Each side wall of a stainless drying chamber is heated from outside by a flat 375 W element of 280 × 130 mm, and this piece lies between the two so that the ribbon's heat reaches the 3.42 mm wall evenly. From the element's centre, four studs stand at ±85 mm up the wall and ±30 mm along it, each inside an insulating bush of 10 mm diameter; stiffening hoops leave 75 mm free to each side, the wall stays flat for 157 mm up and down except for the weld along its mid-height, where the chamber's two halves meet, and a plate outside the element clamps the stack. The wall runs at up to 265 °C from a cold start in a room at 20 °C, and 1200 pieces are needed a year.

Stainless steel carries heat sideways badly, so a bare wall would be hot under the ribbon and cooler beside it. A 3.04 mm sheet of aluminium 1050 conducts along its plane (230 × 3.04) ÷ (16 × 3.42) = 13 times as well as the wall. Nearly pure aluminium is chosen for that conductivity; clamped flat, it needs little strength.

The sheet is 280 × 142 mm. It matches the element's length, reaches 6 mm past it on both long sides, and keeps 4 mm from each hoop. At 280 mm it also stays on the flat of the wall, clear of the rounded corners. It does cross the weld at mid-height, which must be ground flush before the sheet goes on: a proud bead would hold the aluminium off the wall, and the heat would no longer pass evenly.

Aluminium grows more than the steel that carries the studs: about 6e-6 × 85 × 245 = 0.12 mm more at each stud. The 11 mm holes leave 0.5 mm round the bushes, so the sheet can't push on them.

It is a flat laser-cut blank, with no folds and no tool to pay for.

The model, in build123d:

```python
"""Short spreader."""

from build123d import *

T_PLATE = 3.04
HEATER_STUDS = (85, 30)
STUD_BUSH = 10
SPREADER_HOLE = STUD_BUSH + 1
SPREADER_SHORT = 280
SPREADER_WIDTH = 142
CUT = Mode.SUBTRACT


def corners(x, y):
    return [(-x, -y), (x, -y), (-x, y), (x, y)]


def boss(diameter, start, end, at=((0, 0),), plane=Plane.XY, mode=Mode.ADD):
    with BuildSketch(plane.offset(start)) as outline:
        with Locations(*at):
            Circle(diameter / 2)
    extrude(outline.sketch, end - start, dir=plane.z_dir, mode=mode)


def holes(diameter, start, end, at=((0, 0),), plane=Plane.XY):
    boss(diameter, start, end, at, plane, CUT)


def slab(width, height, radius, start, end, at=((0, 0),), plane=Plane.XY, mode=Mode.ADD):
    with BuildSketch(plane.offset(start)) as outline:
        with Locations(*at):
            RectangleRounded(width, height, radius) if radius else Rectangle(width, height)
    extrude(outline.sketch, end - start, dir=plane.z_dir, mode=mode)


def spreader(length):
    slab(length, SPREADER_WIDTH, 5, 0, T_PLATE)
    holes(SPREADER_HOLE, 0, T_PLATE, corners(*HEATER_STUDS))


with BuildPart() as plate:
    spreader(SPREADER_SHORT)

result = plate.part
```
